This part carries one 200 x 0.725 mm wafer in a CVD chamber, heats it evenly at 400 to 500 °C and is the earthed RF electrode. Lamps shine on it from below. Quantity: 150 a year.

It stands on a ceramic arm. Heights count from that joint, angles from the arm:

- Joint: pad 34 across under a bare RF strap; centre socket 8.1 x 3.8 deep; two slots 3.05 wide, 12.5 either side of the arm's line; three M4 screws on radius 10, at 60, 180 and 300°, reaching up 6.4.
- The strap bows up to 5.7 between radius 85 and 105.
- Wafer's underside: at 14.
- Four lifting pins, 4 across, on radius 85 at -15, 105, 165 and 285°. These hold their place.
- Thermocouple tip, 5 across, pressed upward on the axis to 10.7.
- The part rises into a 250 bore.

Fluorine plasma cleans it daily.

Even heat under the whole wafer calls for a good conductor, so this is a 6061-T6 disc, turned and then milled. It starts to melt near 580 °C, which leaves some 80 K.

The disc is 244 mm across. At 500 °C it grows by 244 x 27e-6 x 480 = 3.2 mm, so its clearance in the bore falls from 3 to 1.4 mm. The pin holes are 8 mm and sit on radius 84.5; hot, they move to about 85.6, and the pins stay clear in both states.

A 34 mm hub lifts the disc 7.7 mm off the joint, 2 mm over the strap's bow. Hot aluminium is soft, so the M4 screws hold in inserts with an M6 x 0.75 outer thread. An 8 mm spigot centres the hub, and the thermocouple's well runs up through it to 3.3 mm below the wafer.

The wafer's pocket is 201 x 0.7 mm. Hard anodising resists the plasma; the hub's face stays bare for the RF.

The model, in build123d:

```python
"""Susceptor. A spigot centres the hub on the arm, and two pins clock it.
Origin on the axis at the disc's underside, 7.7 above the joint; the arm lies along +x.
SUSCEPTOR_Z, ARM_Z and PROBE_TIP count from the underside of the chamber's body."""

from math import cos, radians, sin
from build123d import *

PRESS = 0.02  # holes for dowel pins are reamed so much under size
SUSCEPTOR_D = 244
SUSCEPTOR_Z = 57
SUSCEPTOR_T = 7
POCKET_D = 201
POCKET_H = 0.7
ARM_Z = 41
ARM_T = 8
HUB_D = 34
HUB_SCREW_R = 10
HUB_INSERT_D = 6
HUB_INSERT_HOLE = 9
HUB_SPIGOT = (8, 3.3)
HUB_PIN_R = 12.5
HUB_PIN_DEEP = 4.5
DOWEL_D = 3
GROUND_T = 0.3
PROBE_TIP = 60
PROBE_HOLE = 5.1
PROBE_MOUTH = 6
FINGER_ANGLES = (30, 150, 210, 330)
FINGER_HOLE, FINGER_MOUTH, FINGER_HOLE_R = 8, 10, 84.5  # the holes in the susceptor move out by 1 when it is hot
LIFT_ANGLES = (45, 135)
ADD, CUT = Mode.ADD, Mode.SUBTRACT
CENTRE = [(0, 0)]


def polar(r, angle):
    return (r * cos(radians(angle)), r * sin(radians(angle)))


def circle_of(r, count, start=0):
    return [polar(r, start + 360 * k / count) for k in range(count)]


def outline(corners):
    """A polygon; a third number rounds that corner."""
    with BuildSketch() as shape:
        with BuildLine():
            Polyline(*[c[:2] for c in corners], close=True)
        make_face()
        for x, y, r in (c for c in corners if len(c) == 3):
            fillet(shape.vertices().sort_by_distance((x, y, 0))[0], r)
    return shape.sketch


def turned(profile, mode=ADD):
    """Revolves a profile of (radius, height) about z."""
    revolve(Plane.XZ * outline(profile), Axis.Z, mode=mode)


def rod(d, z0, z1, at=CENTRE, mode=ADD):
    with Locations(*[(x, y, (z0 + z1) / 2) for x, y, *_ in at]):
        Cylinder(d / 2, z1 - z0, mode=mode)


def bore(d, z0, z1, at=CENTRE):
    rod(d, z0, z1, at, CUT)


def countersink(d, mouths, way):
    with Locations(*[Plane(mouth, z_dir=way).location for mouth in mouths]):
        Cone(d / 2, 1, d / 2 - 1, align=(Align.CENTER, Align.CENTER, Align.MIN), mode=CUT)


HUB_PINS = circle_of(HUB_PIN_R, 2, 90)
HUB_SCREWS = circle_of(HUB_SCREW_R, 3, 60)
ARM_TOP = ARM_Z + ARM_T + GROUND_T

hub, r, (spigot, spigot_l) = ARM_TOP - SUSCEPTOR_Z, SUSCEPTOR_D / 2, HUB_SPIGOT
fingers = [(*polar(FINGER_HOLE_R, a - LIFT_ANGLES[0]), 0) for a in FINGER_ANGLES]
with BuildPart() as disc:
    turned([(0, hub), (HUB_D / 2, hub), (HUB_D / 2, 0, 1), (r, 0), (r, SUSCEPTOR_T, 1), (POCKET_D / 2, SUSCEPTOR_T),
            (POCKET_D / 2, SUSCEPTOR_T - POCKET_H), (0, SUSCEPTOR_T - POCKET_H)])
    rod(spigot, hub - spigot_l, hub)
    bore(FINGER_HOLE, 0, SUSCEPTOR_T, fingers)
    countersink(FINGER_MOUTH, fingers, (0, 0, 1))
    bore(HUB_INSERT_D, hub, hub + HUB_INSERT_HOLE, HUB_SCREWS)
    bore(DOWEL_D - PRESS, hub, hub + HUB_PIN_DEEP, HUB_PINS)
    bore(PROBE_HOLE, hub - spigot_l, PROBE_TIP - SUSCEPTOR_Z)  # thermocouple well
    countersink(PROBE_MOUTH, [(0, 0, hub - spigot_l)], (0, 0, 1))

result = disc.part
```
